Under a robot's forearm a belt drives the tool shaft, and hands come near it. This part encloses it. Datum: the shaft's axis at the forearm's flat underside, x back toward the elbow, z up.

Forearm: M4 threads at x 124, y ±32 and x 4, y ±37 take screws from below.

Inside, turning: belt and pulley 59 mm across, down to z −11; below them a 46 mm hub to −25 and a 36 mm rubber ring to −35. At x 112 is a 22 mm pinion down to −11.5, which is shifted 2 mm either way for tension. A 36 mm collar on the shaft rises from below to −35.

Beyond x 100 the inner link sweeps past with its top at −18. Elsewhere stay above −40.

A 1.5 mm setting blade, laid radially toward the elbow under the part, must be held in angle.

Only hands load it. 600 a year.

The shape is a closed trough with a deep cup at one end, which suits a sand casting in A356 round one core, with walls of 4 mm. The joint face is milled.

The depth follows the neighbours. Behind, the trough is 15.5 mm deep and passes 2.5 mm over the link. It ramps down to 23 mm near the shaft, and a 59 mm cup reaches 36 mm to cover the hub and the rubber. Its hole is 39 mm, 1.5 mm clear of the collar.

A cast wall is too rough to run a belt close to, so I mill one pocket 13 mm deep: 62 mm across at the pulley, nearly 1.5 mm clear of the belt, and 28 mm at the pinion, which keeps 1 mm with the pinion fully shifted. Its flanks are the common tangents of these two rounds. Two separate round rooms aren't enough: between them the belt's lower edge, at z −10, runs 1.5 mm over the cast floor, and just behind the pulley's room it passes the cast flanks by only 1 mm, which a sand casting's error can use up. The pocket keeps 3 mm under the belt and leaves 2.5 mm of floor.

Four ears carry the screws, with heads seated 10 mm down. A notch 1.5 mm wide and deep under the cup holds the blade.

CAD program (FreeCAD, mm):

```python
"""Nose housing. Origin on the elbow's axis, at the forearm's underside; x runs out to the shaft's axis at 266, against the brief's x, and z is up."""

import math
import FreeCAD as App
import Part
from FreeCAD import Vector

OUTER_ARM = 266
CLEAR = {2.5: 2.9, 3: 3.4, 4: 4.5, 5: 5.5, 6: 6.6, 8: 9, 10: 11}
STOCK = 2  # on the machined faces of castings
REAR_R = 53.5
HOUSING_X, HOUSING_R, HOUSING_DEPTH, HOUSING_RAMP, HOUSING_NOSE_DEPTH, TAIL_FROM, TAIL_DEPTH = 118, (26, 35), 15.5, (195, 250), 23, 134, 7
CUP_D, CUP_DEPTH, HOUSING_LEAN, HOUSING_DRAFT, EAR_D, EAR_HEIGHTS, EAR_SEAT = 59, 36, 7, 2, 11, (14, 11), 10
HOUSING_SCREWS = [(x, side * y) for x, y in ((142, 32), (262, 37)) for side in (-1, 1)]
HOUSING_WALL, HOUSING_HOLE, PINION_ROOM, PULLEY_ROOM, ROOM_DEPTH = 4, 39, 28, 62, 13  # the rooms of pinion and pulley are milled as one pocket, so that the belt runs clear of the cast wall all the way
NOTCH_TO, NOTCH_DEPTH = 25, 1.5  # with the quill up, a blade in this notch and in the collar's slit zeroes the roll
COLLAR_SLIT = 1.5
SECOND_BELT = (20, 60, 116)  # small, large, teeth
BELT_PITCH = 3


def tan(degrees):
    return math.tan(math.radians(degrees))


def polar(r, degrees):
    return r * math.cos(math.radians(degrees)), r * math.sin(math.radians(degrees))


def pitch_r(teeth):
    return teeth * BELT_PITCH / (2 * math.pi)


def centres(belt):
    """The distance between the pulleys at which the belt is taut."""
    small, large, teeth = belt
    r1, r2, c = pitch_r(small), pitch_r(large), teeth
    for _ in range(20):
        a = math.asin((r2 - r1) / c)
        c = (teeth * BELT_PITCH - r1 * (math.pi - 2 * a) - r2 * (math.pi + 2 * a)) / (2 * math.cos(a))
    return c


COUNTER_X = OUTER_ARM - centres(SECOND_BELT)


def side_view(*points):
    """An outline (x, height) in the middle plane, to extrude across."""
    corners = [Vector(x, 0, z) for x, z in points]
    return Part.Face(Part.makePolygon(corners + corners[:1]))


def teardrop(x0, r0, x1, r1, z=0):
    """Two circles on the x axis with their tangents."""
    a = math.degrees(math.acos((r0 - r1) / (x1 - x0)))
    (u0, v0), (u1, v1) = polar(r0, a), polar(r1, a)
    p0, q0 = Vector(x0 + u0, v0, z), Vector(x0 + u0, -v0, z)
    p1, q1 = Vector(x1 + u1, v1, z), Vector(x1 + u1, -v1, z)
    return Part.Wire([
        Part.Arc(p0, Vector(x0 - r0, 0, z), q0).toShape(),
        Part.LineSegment(q0, q1).toShape(),
        Part.Arc(q1, Vector(x1 + r1, 0, z), p1).toShape(),
        Part.LineSegment(p1, p0).toShape(),
    ])


def drilled(d, depth, x, y=0, z=0):
    return Part.makeCylinder(d / 2, depth, Vector(x, y, z - depth))


def housing_body(wall, top):
    """The nose housing's outside, or with its wall the room in it."""
    lean, (r0, r1) = tan(HOUSING_LEAN), (r - wall for r in HOUSING_R)
    body = Part.makeLoft([teardrop(HOUSING_X, r0 + z * lean, OUTER_ARM, r1 + z * lean, z) for z in (-HOUSING_NOSE_DEPTH - 1, top)], True, True)
    tail = [(HOUSING_X - HOUSING_R[0] - 1, z) for z in (top + 1, wall - TAIL_DEPTH)]
    side = side_view(*tail, (TAIL_FROM, wall - HOUSING_DEPTH), (HOUSING_RAMP[0], wall - HOUSING_DEPTH), (HOUSING_RAMP[1], wall - HOUSING_NOSE_DEPTH),
                     (2 * OUTER_ARM, wall - HOUSING_NOSE_DEPTH), (2 * OUTER_ARM, top + 1))
    body = body.common(side.translated(Vector(0, -REAR_R, 0)).extrude(Vector(0, 2 * REAR_R, 0)))
    body = body.makeFillet(2, [e for e in body.Edges if e.BoundBox.ZMax < -1 and abs(e.CenterOfMass.y) + e.BoundBox.XLength > 1])
    r, h = CUP_D / 2 - wall, CUP_DEPTH - HOUSING_DEPTH
    cup = Part.makeCone(r - h * tan(HOUSING_DRAFT), r, h, Vector(OUTER_ARM, 0, wall - CUP_DEPTH))
    body = body.fuse(cup).removeSplitter()
    return body.makeFillet(2 if wall else 1.5, [e for e in body.Edges if e.CenterOfMass.z < wall - CUP_DEPTH + 0.1])


def housing_solid():
    """The nose housing's outside as poured, with stock on its joint face."""
    housing = housing_body(0, STOCK)
    (x0, y0), (x1, y1) = HOUSING_SCREWS[1::2]
    for (x, y), height in zip(HOUSING_SCREWS[1::2], EAR_HEIGHTS):  # ears
        r = (EAR_D + 1) / 2
        r_low = r - (height + STOCK) * tan(HOUSING_DRAFT)
        ear = Part.makeLoft([teardrop(-y, r_low, y, r_low, -height), teardrop(-y, r, y, r, STOCK)], True, True)
        ear.rotate(Vector(0, 0, 0), Vector(0, 0, 1), 90)
        ear.translate(Vector(x, 0, 0))
        housing = housing.fuse(ear)
    slope = (y1 - y0) / (x1 - x0)
    outlines = []
    for z in (-HOUSING_WALL, STOCK):  # a web from ear to ear
        inset = (STOCK - z) * tan(HOUSING_DRAFT)
        side = inset * math.hypot(1, slope)
        w0 = y0 + 2 + slope * inset - side
        w1 = y1 + 2 - slope * inset - side
        a, b = x0 + inset, x1 - inset
        outlines.append(Part.makePolygon([Vector(a, -w0, z), Vector(b, -w1, z), Vector(b, w1, z), Vector(a, w0, z), Vector(a, -w0, z)]))
    return housing.fuse(Part.makeLoft(outlines, True, True)).removeSplitter()


housing = housing_solid()
housing = housing.cut(housing_body(HOUSING_WALL, STOCK + 1))
housing = housing.cut(Part.makeBox(2 * OUTER_ARM, 4 * REAR_R, STOCK + 1, Vector(0, -2 * REAR_R, 0)))
housing = housing.cut(drilled(HOUSING_HOLE, CUP_DEPTH, OUTER_ARM))
pocket = Part.Face(teardrop(COUNTER_X, PINION_ROOM / 2, OUTER_ARM, PULLEY_ROOM / 2))
housing = housing.cut(pocket.extrude(Vector(0, 0, -ROOM_DEPTH)))  # the belt's milled pocket
notch = Part.Face(teardrop(OUTER_ARM - NOTCH_TO, COLLAR_SLIT / 2, OUTER_ARM, COLLAR_SLIT / 2, -CUP_DEPTH))  # the roll's zero notch
housing = housing.cut(notch.extrude(Vector(0, 0, NOTCH_DEPTH)))
for x, y in HOUSING_SCREWS:
    housing = housing.cut(drilled(CLEAR[4], CUP_DEPTH, x, y))
    housing = housing.cut(drilled(8, CUP_DEPTH, x, y, -EAR_SEAT))  # the heads' seats

result = housing.removeSplitter()
Part.show(result)
```
